A 10 mm steel deck needs support halfway between two long walls that stand 960 mm apart. Design the beam that runs under it from one cross wall to the next.

Measure from the deck's underside, downwards. The cross walls' facing sides are 988 mm apart. Each wall carries a flange 15 mm thick, top face level with the deck's underside, that reaches 74 mm into the bay. The beam is welded to the walls. Cables cross beneath, so stay within 140 mm of the deck.

The worst load is a cross beam of the cargo standing at mid-span: 28 kN on this piece. The bay is closed but can be damp. Forty are needed a year.

I treat it as a simply supported beam: 28 kN x 988 mm / 4 = 6.9 kN m. An upright strip of S355, 12 mm thick and 120 mm high, has a section modulus of 28,800 mm³ and sees 240 MPa, against a yield of 355. It stays 20 mm clear of the cable limit. A rolled section would need its ends cut back by hand; a flat strip comes off the laser finished.

The strip is 988 mm long and its top edge carries the deck. At each end a notch 74.5 mm long and 15 mm deep passes under the wall's flange, with 0.5 mm of play lengthwise. That leaves 105 mm of height at the wall, where only shear remains: 14 kN on 1,260 mm², or 11 MPa.

The model, in build123d:

```python
"""Long stringer. x runs along it from mid-span, y up from the floor and z through its thickness; the deck's underside is at y = 590."""

from build123d import *

LENGTH = 8000
DECK_Z = 600
DECK_T = 10
FRAME_TOP = DECK_Z - DECK_T
GROOVE = 60
SEAMS = (490, 1470, 2310, 3150)
FLANGE_T = 15
CROSS_FLANGE_W = 160
WALL_T = 10
WEB_T = 12
WALL_Y = LENGTH / 2 - GROOVE
INNER_Y = WALL_Y - WALL_T
STATION_Y = 2730
WELL_HALF = 470
BULKHEADS = (WELL_HALF, SEAMS[1], STATION_Y - WELL_HALF, STATION_Y + WELL_HALF)
BAYS = [(BULKHEADS[0] + WEB_T / 2, BULKHEADS[1] - WEB_T / 2), (BULKHEADS[1] + WEB_T / 2, BULKHEADS[2] - WEB_T / 2), (BULKHEADS[3] + WEB_T / 2, INNER_Y)]
NOTCH_PLAY = 0.5
STRINGER_Z = 470


def outline(points):
    """A polygon of (x, y) or (x, y, corner radius)."""
    if sum(a[0] * b[1] - a[1] * b[0] for a, b in zip(points, points[1:] + points[:1])) < 0:
        points = points[::-1]
    with BuildSketch() as sketch:
        Polygon(*[p[:2] for p in points], align=None)
        for x, y, radius in (p for p in points if len(p) > 2):
            fillet(sketch.vertices().sort_by_distance((x, y, 0))[0], radius)
    return sketch.sketch


def top(z):
    return Plane.XY.offset(z)


def windows(plane, points, size, radius, depth):
    with BuildSketch(plane) as sketch:
        with Locations(*points):
            RectangleRounded(*size, radius) if radius else Rectangle(*size)
    extrude(sketch.sketch.moved(Location()), depth, dir=-plane.z_dir, mode=Mode.SUBTRACT)


def upright(x0, x1, low, high):
    return outline([(x0, low), (x1, low), (x1, high), (x0, high)])


CROSS_NOTCH = (CROSS_FLANGE_W - WEB_T) / 2
length = BAYS[0][1] - BAYS[0][0]
thickness = WEB_T
low = STRINGER_Z
notches = [(-1, CROSS_NOTCH), (1, CROSS_NOTCH)]

with BuildPart() as beam:
    extrude(upright(-length / 2, length / 2, low, FRAME_TOP), thickness)
    for end, notch in notches:
        windows(top(thickness), [(end * length / 2, FRAME_TOP)], (2 * (notch + NOTCH_PLAY), 2 * FLANGE_T), 0, thickness)

result = beam.part
```
